A robot's elbow is driven by a gear and a belt pulley that turn together, free on the shoulder shaft. This is the gear. Its datum is the tooth face nearer the robot's middle.
- It meshes with a steel gear of 60 teeth, module 0.8, 10 mm wide, flush with the datum, at 56 mm centres.
- Shaft: 12 mm. It runs on flanged bushes, 14 mm outside, with a flange 1 mm thick and 20 mm across.
- The next piece on the shaft lies 3.5 mm from the datum toward the middle; keep 0.1 mm of play.
- Pulley on the other side: a recess 20 mm across and 3.5 deep, and three M4 threads on a 32 mm circle.
- Peak torque is 12 N·m, in both directions.
- It runs in the open, with light grease. Build 300 a year.

Centres of 56 mm with 60 teeth of module 0.8 leave 80 teeth. At 12 N·m the tooth load is 12 / 0.032 = 375 N, and over a 10 mm face the root stress is 375 / (10 × 0.8 × 0.43) ≈ 109 MPa. That is above the fatigue strength of 6061, about 97 MPa, so the gear is 7075, and light grease limits wear by its steel partner.

The blank is turned with its 14 mm bore, then hobbed on that bore so that teeth and bearing share one centre.

A 19.95 mm spigot, 3 mm long, centres the pulley. Three 4.5 mm holes take the screws, whose heads lie on the datum side. There a 24 mm hub stands 2.4 mm out. With the 1 mm bush flange it fills 3.4 of the 3.5 mm, and it is taller than the 2.2 mm button heads.

The part in build123d (millimetres):

```python
"""Elbow gear."""

import math
from collections import namedtuple
from build123d import *

Round = namedtuple("Round", "outer bore edge", defaults=([], 0.5))  # a turned piece: steps (diameter, from z, to z), and its chamfer
Drill = namedtuple("Drill", "at along d depth tap thread sink ream blind", defaults=(0, 0, 0, False, False))
CLEAR = {2.5: 2.8, 3: 3.4, 4: 4.5, 5: 5.5}
UP = (0, 0, 1)
LOW = (Align.CENTER, Align.CENTER, Align.MIN)
NEAR, FAR = SIDES = (1, -1)


def sin(degrees):
    return math.sin(math.radians(degrees))


def cos(degrees):
    return math.cos(math.radians(degrees))


def polar(radius, angle, centre=(0, 0)):
    return centre[0] + radius * cos(angle), centre[1] + radius * sin(angle)


def circle_of(count, radius, first=0, centre=(0, 0)):
    return [polar(radius, first + 360 * k / count, centre) for k in range(count)]


SHAFT = 12
BACKLASH = 0.05  # taken off the teeth of each gear
MODULE = 0.8
GEAR_TEETH = 80
FACE = 10
SPIGOT_D = 20
SPIGOT_PLAY = 0.05
BUSH_WALL = 1
BUSH_SEAT = SHAFT + 2 * BUSH_WALL
ELBOW_GEAR_HUB, PILOT_H = 2.4, 3
ELBOW_GEAR = Round([(24, -ELBOW_GEAR_HUB, 0), (MODULE * (GEAR_TEETH + 2), 0, FACE), (SPIGOT_D - SPIGOT_PLAY, FACE, FACE + PILOT_H)], [(BUSH_SEAT, -ELBOW_GEAR_HUB, FACE + PILOT_H)])
HUB_SCREWS = circle_of(3, 16, 60)
ELBOW_GEAR_HOLES = [Drill((*spot, 0), UP, CLEAR[4], FACE) for spot in HUB_SCREWS]


def contour(steps, edge, inside=False):
    """(radius, z) along a turned outside or bore, with a chamfer on every edge that stands out."""
    inward, points = 1 if inside else -1, []
    for k, (d, start, end) in enumerate(steps):
        for z, way, other in ((start, 1, k - 1), (end, -1, k + 1)):
            drop = (steps[other][0] - d) / 2 * inward if 0 <= other < len(steps) else 2 * edge
            size = min(edge, drop / 2)
            points += [(d / 2 + inward * size, z), (d / 2, z + way * size)][::way] if size > 0 else [(d / 2, z)]
    return points


def half_section(piece):
    outer = contour(piece.outer, piece.edge)
    inner = contour(piece.bore, piece.edge, inside=True) or [(0, outer[0][1]), (0, outer[-1][1])]
    with BuildSketch(Plane.XZ) as section:
        Polygon(*outer, *inner[::-1], align=None)
    return section.sketch


def drill(holes):
    for hole in holes:
        with Locations(Plane(hole.at, z_dir=hole.along).location):
            if hole.depth > hole.thread:
                Cylinder(hole.d / 2, hole.depth, align=LOW, mode=Mode.SUBTRACT)
            if hole.tap:
                Cylinder(hole.tap / 2, hole.thread, align=LOW, mode=Mode.SUBTRACT)
            if hole.sink:
                Cone(hole.sink / 2, 0, hole.sink / 2, align=LOW, mode=Mode.SUBTRACT)


def gear_outline(module, teeth):
    """Involute teeth of 20 degrees, the first on +x; the blank gives their tips."""
    pitch = module * teeth / 2
    base, root, tip = pitch * cos(20), pitch - 1.25 * module, pitch + 1.1 * module
    roll = lambda r: math.degrees(math.sqrt(r * r - base * base) / base - math.acos(base / r))
    half = lambda r: 90 / teeth - math.degrees(BACKLASH / 2 / pitch) + roll(pitch) - roll(r)
    foot, edges = max(base, root), []
    for k in range(teeth):
        middle = 360 * k / teeth
        for side in SIDES:
            edges.append(Edge.make_three_point_arc(*(polar(r, middle + side * half(r)) for r in (foot, (foot + tip) / 2, tip))))
            if foot > root:
                edges.append(Edge.make_line(polar(root, middle + side * half(foot)), polar(foot, middle + side * half(foot))))
        edges.append(Edge.make_line(polar(tip, middle - half(tip)), polar(tip, middle + half(tip))))
        edges.append(Edge.make_line(polar(root, middle + half(foot)), polar(root, middle + 360 / teeth - half(foot))))
    return Face(Wire(edges))


def cut_teeth(outline, step):
    """Leaves the outline standing of one step of a turned blank."""
    d, start, end = step
    with BuildSketch(Plane.XY.offset(start)) as gaps:
        Circle(d / 2 + 1)
        add(outline, mode=Mode.SUBTRACT)
    extrude(gaps.sketch, end - start, dir=UP, mode=Mode.SUBTRACT)


piece = ELBOW_GEAR
step = 1
outline = gear_outline(MODULE, GEAR_TEETH)
holes = ELBOW_GEAR_HOLES

with BuildPart() as wheel:
    revolve(half_section(piece), Axis.Z)
    drill(holes)
    cut_teeth(outline, piece.outer[step])

result = wheel.part
```
